This is the hinged plate that a relay's magnet pulls in, carrying up to 56 µWb of 50 Hz flux; 500,000 are needed yearly. Take the outer side of the yoke's hinge edge as datum: the edge is 2 mm thick and 18 mm long between two horns that reach out to 10.5 mm from the centreline, and the 9 mm pole is centred 14.7 mm ahead, level with the edge. A spring hook of 0.5 mm wire pulls down with 3.2 N, 3 mm behind the datum, and must stay centred; two 2 mm rivets, 4.5 mm either side of the centreline and 4.8 mm ahead, fix an insulating carrier whose skirt leaves 22.4 mm of width and, outside the middle 9 mm, 1.7 mm behind the datum.

Flux settles the section. The plate is 2 mm thick and 17.6 mm wide between its notches, which gives 35.2 mm² and at most 1.59 T. At the rivets it widens to 22 mm, so the two 2.1 mm holes leave 35.6 mm² and do not become the bottleneck.

The notches fit round the yoke's horns, with 0.2 mm of play to each side and 0.25 mm lengthwise. They locate the hinge without a pin. Ahead of the rivets the plate tapers towards its tip. It still covers the whole 9 mm pole, and the metal left off would only slow the swing.

Behind the hinge, a narrow tail has a V neck, about 2.2 mm wide at its rounded root and 3 mm back, where the hook centres itself.

DC01 strip is blanked in one die and annealed for low remanence. Copper under the nickel keeps a thin gap that stops it from sticking to the pole.

CAD program (build123d, mm):

```python
"""Armature."""

from build123d import *

SIDES = (1, -1)
YOKE_T = 2
HORN_X = 9
NECK_W = 2.2
SPRING_ARM = 3
ARMATURE_X = 11
ARMATURE_BACK = -1.6
ARMATURE_T = 2
RIVET_X = 4.5
RIVET_Y = 4.8
RIVET_HOLE = 2.1
RIVETS = [(s * RIVET_X, RIVET_Y) for s in SIDES]


def symmetric(half):
    """Points on the +x side, followed by their mirror images."""
    return half + [(-x, *rest) for x, *rest in reversed(half)]


ARMATURE = symmetric([(2.2, -SPRING_ARM - 2, 0.5), (2.2, -SPRING_ARM - 0.9, 0.5), (NECK_W / 2 - 0.2, -SPRING_ARM, 0.3),
                      (2.9, ARMATURE_BACK, 0.5), (ARMATURE_X, ARMATURE_BACK, 0.8), (ARMATURE_X, 0, 0.5), (HORN_X - 0.2, 0, 0.2),
                      (HORN_X - 0.2, YOKE_T + 0.25, 0.2), (ARMATURE_X, YOKE_T + 0.25, 0.8), (ARMATURE_X, 8, 2), (2.2, 19.4, 2)])
ARMATURE_HOLES = [(x, y, RIVET_HOLE) for x, y in RIVETS]


def outline(corners, plane=Plane.XY):
    """A face from corners (x, y) or (x, y, radius)."""
    with BuildSketch() as face:
        Polygon(*[c[:2] for c in corners], align=None)
        for x, y, radius in [c for c in corners if len(c) == 3]:
            fillet(face.vertices().sort_by_distance((x, y, 0))[0], radius)
    return plane * face.sketch


corners = ARMATURE
thickness = ARMATURE_T
holes = ARMATURE_HOLES

with BuildPart() as piece:
    with BuildSketch():
        add(outline(corners))
        for x, y, d in holes:
            with Locations((x, y)):
                Circle(d / 2, mode=Mode.SUBTRACT)
    extrude(amount=thickness)

result = piece.part
```
